Hoses from a drilling rig's control desk must cross over a running steel track to reach the chassis. This part carries them under the deck and shields them from the track.

Heights are from the deck's underside:
- The track's grousers pass 92 mm below and throw up stones and mud. The track is 300 mm wide.
- The deck ends 30 mm outside the track. On the inside the hoses need cover up to 120 mm past it.
- Two cross members under the deck leave a gap of 235 mm for the duct.
- Contents: 14 hoses of 10 to 25 mm and two cables, in two staggered layers, together 200 mm wide and 42 mm high.
- Hoses are threaded through from the end and must not chafe.
- Permanently fixed to the deck, which is 10 mm steel.
- Needed: 12 a year.

The deck already makes a lid, so the duct only has to be a channel below it. I cut a strip of 4 mm S355, fold it twice on the brake and weld both flanges to the deck's underside. This must be done before the deck goes onto its cross members, because afterwards only about 5 mm is left on each side, too little for a torch. The fillets run along the outside with a leg of 4 mm at most, so that 3 mm of the gap stays free in all.

Outside it measures 224 by 47 mm. That leaves 216 by 43 mm inside, just enough height for the two layers and about 8 mm beside them. It fits the 235 mm gap with 11 mm to spare in all, of which the two fillets take up to 8 mm.

Depth is the tight size: each millimetre more for the hoses is lost above the track. At 47 mm the floor stays 45 mm clear of the grousers.

The length is 450 mm, which covers the track's 300 mm, 120 mm inside it and 30 mm outside. The bends have a 6 mm inside radius, so the lower corners offer the hoses no sharp edge. The open ends let hoses be drawn through one at a time. Square cut ends would chafe the hoses where they bend over them, so the inner edges of floor and sides are rounded to 3 mm at both ends. I have this ground while the strip is still flat; it leaves 1 mm of the sheet's thickness square, on the outside.

The part in build123d (millimetres):

```python
"""Hose duct. x runs across it, y is the height above the ground, with the deck's underside at y = 520, and z runs along it from its inner end."""

import math
from collections import namedtuple
from build123d import *

SILL_Y = 380
DECK_T = 10
DECK_Z = 530
DECK_HALF = 830
DUCT_HALF = 112
DUCT_FLOOR = 473
END_ROUND = 3  # the hoses bend over the inner edges of both ends


def polar(r, angle, about=(0, 0)):
    return (about[0] + r * math.cos(math.radians(angle)), about[1] + r * math.sin(math.radians(angle)))


def heading(a, b):
    return math.degrees(math.atan2(b[1] - a[1], b[0] - a[0]))


def closed(stations):
    """A face from stations: (point,) is a corner, (start, end) a chamfer, (start, middle, end) an arc."""
    edges = []
    for here, after in zip(stations, stations[1:] + stations[:1]):
        if len(here) > 1:
            edges.append(Edge.make_three_point_arc(*here) if len(here) == 3 else Edge.make_line(*here))
        if math.dist(here[-1], after[0]) > 1e-6:
            edges.append(Edge.make_line(here[-1], after[0]))
    return Face(Wire(edges))


def contour(*corners):
    """A face through corners (x, y); a third number rounds the corner, or chamfers it if negative."""
    stations = []
    for before, here, after in zip(corners[-1:] + corners[:-1], corners, corners[1:] + corners[:1]):
        size, at = here[2] if len(here) > 2 else 0, here[:2]
        back, on = heading(at, before), heading(at, after)
        half = ((on - back + 180) % 360 - 180) / 2
        if size > 0:
            run, rise = size / abs(math.tan(math.radians(half))), size / abs(math.sin(math.radians(half))) - size
            stations.append((polar(run, back, at), polar(rise, back + half, at), polar(run, on, at)))
        else:
            stations.append((polar(-size, back, at), polar(-size, on, at)) if size else (at,))
    return closed(stations)


def bent_side(path, inward, t, r):
    """One face of a bent sheet, as corners with their radii: the path itself, or the path moved left by inward."""
    ways = [heading(a, b) for a, b in zip(path, path[1:])]
    corners = []
    for at, come, go in zip(path, ways[:1] + ways, ways + ways[-1:]):
        turn = (go - come + 180) % 360 - 180
        radius = 0 if turn == 0 else r + t - inward if turn > 0 else r + inward
        corners.append((*polar(inward / math.cos(math.radians(turn / 2)), come + turn / 2 + 90, at), radius))
    return corners


Fold = namedtuple("Fold", "path t r width")  # sheet bent along a path, with the metal on its left and inside radius r


def strip(fold):
    """The section of a bent sheet."""
    return contour(*bent_side(fold.path, 0, fold.t, fold.r), *bent_side(fold.path, fold.t, fold.t, fold.r)[::-1])


HOSE_DUCT_FOLD = Fold([(-DUCT_HALF, DECK_Z - DECK_T), (-DUCT_HALF, DUCT_FLOOR), (DUCT_HALF, DUCT_FLOOR), (DUCT_HALF, DECK_Z - DECK_T)], t=4, r=6, width=DECK_HALF - SILL_Y)

with BuildPart() as part:
    with BuildSketch():
        add(strip(HOSE_DUCT_FOLD))
    extrude(amount=HOSE_DUCT_FOLD.width)
    ends = part.edges().group_by(Axis.Z)
    inner = [edge for edge in (*ends[0], *ends[-1])
             if abs((edge @ 0.5).X) < DUCT_HALF - HOSE_DUCT_FOLD.t + 0.1 and (edge @ 0.5).Y > DUCT_FLOOR + HOSE_DUCT_FOLD.t - 0.1]
    fillet(inner, END_ROUND)

result = part.part
```
